Next is the nose of a toy puppy: glossy, black, and impossible for a child to pick off.

It goes into a pocket in the muzzle. Measured from the middle of the pocket's floor, the pocket is a rounded triangle, broad side up: 5.7 mm at its widest, which is 0.6 mm above the middle, and 3.9 mm high in all, from 1.9 above to 2.0 below. Its walls open outward by 1°. The muzzle's surface is about 3 mm in front of the floor at the middle, 0.6 mm at the top edge and 4.2 mm at the bottom. The floor is 1 mm thick, with a 2.0 mm hole in its middle and free space behind.

Assume that a child gets hold of it and pulls with 70 N. It should stand out roundly, by no more than 3 mm at the middle. Yearly need: 100,000.

Gloss black ABS, injection moulded, takes its shine from the mould and bonds well with glue.

The outline follows the pocket with 0.1 mm all round, so glue has a thin gap. A shank 3 mm long fills the pocket up to the muzzle's surface at the middle, and a 2 mm dome rises from it. That leaves 2 mm standing out at the middle, but at the top edge, where the muzzle falls back, 3 - 0.6 = 2.4 mm of the shank's upright wall stands clear, and fingernails can get a grip there.

If they do get one, the glue round the shank carries the pull. The perimeter is about 14.6 mm and the mean glued depth about 2 mm, so 70 N / 29 mm² = 2.4 MPa in shear. That needs a pull test with the chosen glue, also with the nose gripped by its top edge, where only 0.6 mm of the shank is glued and the stress is above this mean.

A 1.8 mm peg behind the seat drops into the floor's hole and guides the nose in; the uneven outline keeps it upright. The peg has 0.1 mm of play all round, as much as the shank, so it doesn't centre the nose: at the floor the gap can run from nothing on one side to 0.2 mm on the other. By the shank's front end the pocket's 1° adds 0.05 mm and the shank's own draft 0.03 mm, so the glue must fill up to 0.28 mm. The mould parts at the seat, and the gate is on the shank, where the muzzle hides it. It must be clipped flush, or it would rub on the pocket's wall. Without draft, the shank's gloss, part of which shows, would scuff as it leaves the mould. So shank and peg have 0.5°, narrowing away from the seat; that takes only 0.03 mm a side off the shank's front end.

The part in CadQuery (millimetres):

```python
"""Nose. Along z, from its seat."""

import math
import cadquery as cq

NOSE_OUTLINE = ((0, 1.8), (1.6, 1.7), (2.7, 0.9), (2.4, -0.5), (1.3, -1.6), (0, -1.9))
NOSE_SHANK = 3
NOSE_DOME = 2
NOSE_PEG_D, NOSE_PEG_L = 1.8, 2
DRAFT = 0.5  # degrees, on shank and peg, which narrow away from the seat


def slope(degrees):
    return math.tan(math.radians(degrees))


def inset_ring(points, inset):
    """Points of the smooth closed outline through points (anticlockwise), set in by inset."""
    curve = cq.Edge.makeSpline([cq.Vector(*p) for p in points], periodic=True)
    ring = []
    for k in range(24):
        p, t = curve.positionAt(k / 24), curve.tangentAt(k / 24)
        ring.append(p + cq.Vector(-t.y, t.x) * inset)
    return ring


def both_sides(half):
    """A symmetric outline from its right half, given from top to bottom."""
    return (half[0], *((-x, z) for x, z in half[1:-1]), *half[:0:-1])


def nose_wire(grow):
    ring = inset_ring(both_sides(NOSE_OUTLINE), -grow)
    return cq.Wire.assembleEdges([cq.Edge.makeSpline(ring, periodic=True)])


front = nose_wire(-NOSE_SHANK * slope(DRAFT))  # the shank's front end, from which the dome rises
shank = cq.Solid.makeLoft([nose_wire(0), front.moved(cq.Location((0, 0, NOSE_SHANK)))], True)

sections = []
for turn in range(0, 85, 12):
    angle = math.radians(turn)
    height = NOSE_SHANK + NOSE_DOME * math.sin(angle)
    sections.append(front.scale(math.cos(angle)).moved(cq.Location((0, 0, height))))
dome = cq.Solid.makeLoft(sections)

peg = cq.Solid.makeCone(
    NOSE_PEG_D / 2,
    NOSE_PEG_D / 2 - NOSE_PEG_L * slope(DRAFT),
    NOSE_PEG_L,
    pnt=cq.Vector(0, 0, 0),
    dir=cq.Vector(0, 0, -1),
)

result = cq.Workplane(obj=shank).union(cq.Workplane(obj=dome)).union(cq.Workplane(obj=peg))
```
